One wall of a hollow pedestal, please. The pedestal carries the free end of a tilting box, and this wall faces the box.

Datum: the tilt axis. A bent rim, 72 mm wide, runs round the pedestal between its two walls, and both are welded to it. The rim's outside lies at 405 mm behind the axis, 125 mm in front and 145 mm above. Its top corners are cut off by 85 × 85 mm, with 14 mm outside radii at the bends. The foot plate's top is 578 mm below the axis.

A bearing housing, 109.9 mm in diameter, passes through on the axis. The other wall locates it, and this one must not touch it. The pedestal carries 4 kN downward. Painted, in a dusty workshop. Twenty a year.

The plate follows the rim's outside, so one weld runs round the edge. That makes it 530 mm wide and 723 mm high, with 14 mm radii at the upper corners.

The only opening is 111 mm, about half a millimetre clear of the housing all round. If both walls fitted the housing, any weld distortion between them would force it out of line. With this clearance the hole needs no boring after welding, and the laser's edge will do.

I choose 10 mm S235. Even if this wall took all 4 kN, the stress across 530 × 10 mm would be 0.8 MPa, so strength doesn't decide it. The thickness keeps a large flat plate from buckling under the heat of the welds.

The part in build123d (millimetres):

```python
"""Near inner plate."""

from build123d import *

DECK = 250
BASE_T = 15
TILT_Z = 855
PED_BACK = -405
PED_FRONT = 125
PED_TOP = 145
PED_CHAMFER = 85
PED_PLATE = 10
PED_RIM = 6
PED_BEND = 8
PED_FOOT = (570, 160, 12)
PED_BOTTOM = DECK + BASE_T + PED_FOOT[2] - TILT_Z
HOUSING_D = 110
WAYS = {"+X": (1, 0, 0), "-X": (-1, 0, 0), "+Y": (0, 1, 0), "-Y": (0, -1, 0), "+Z": (0, 0, 1), "-Z": (0, 0, -1)}
DOWN = (Align.CENTER, Align.CENTER, Align.MAX)
CUT = Mode.SUBTRACT


def at(x=0, y=0, z=0, way="+Z", turn=0):
    """A place whose z axis points that way."""
    return Plane((x, y, z), (0, 1, 0) if way[1] == "X" else (1, 0, 0), WAYS[way]).location * Rot(0, 0, turn)


def point(way, level, u, v):
    """Patterns are (y, z) on a face across X, (x, z) across Y and (x, y) across Z."""
    return {"X": (level, u, v), "Y": (u, level, v), "Z": (u, v, level)}[way[1]]


def spots(way, level, points, frame=Location()):
    return [frame * at(*point(way, level, u, v), way) for u, v in points]


def drill(way, level, points, d, depth):
    """Holes into the face that looks that way."""
    with Locations(*spots(way, level, points)):
        Cylinder(d / 2, depth, align=DOWN, mode=CUT)


def lay(plane, sketch, start, end, mode=Mode.ADD):
    """Extrudes a sketch that lies in that plane, between two levels of the axis across it."""
    axis = Vector(*(abs(c) for c in plane.z_dir))
    extrude(Pos(axis * start) * plane.location * sketch, end - start, dir=axis, mode=mode)


def outline(points, radii=None):
    """A polygon; radii: {corner's number: its radius}."""
    with BuildSketch() as s:
        Polygon(*points, align=None)
        for k, r in (radii or {}).items():
            fillet(s.vertices().sort_by_distance((*points[k], 0))[0], r)
    return s.sketch


def pedestal_plate(bore, cut=drill):
    """About the tilt axis, from y = 0."""
    shoulder = PED_TOP - PED_CHAMFER
    corners = [(PED_BACK, PED_BOTTOM), (PED_FRONT, PED_BOTTOM), (PED_FRONT, shoulder), (PED_FRONT - PED_CHAMFER, PED_TOP), (PED_BACK + PED_CHAMFER, PED_TOP), (PED_BACK, shoulder)]
    lay(Plane.XZ, outline(corners, dict.fromkeys((2, 3, 4, 5), PED_BEND + PED_RIM)), 0, PED_PLATE)
    cut("-Y", 0, [(0, 0)], bore, PED_PLATE)


with BuildPart() as p:
    pedestal_plate(HOUSING_D + 1)

result = p.part
```
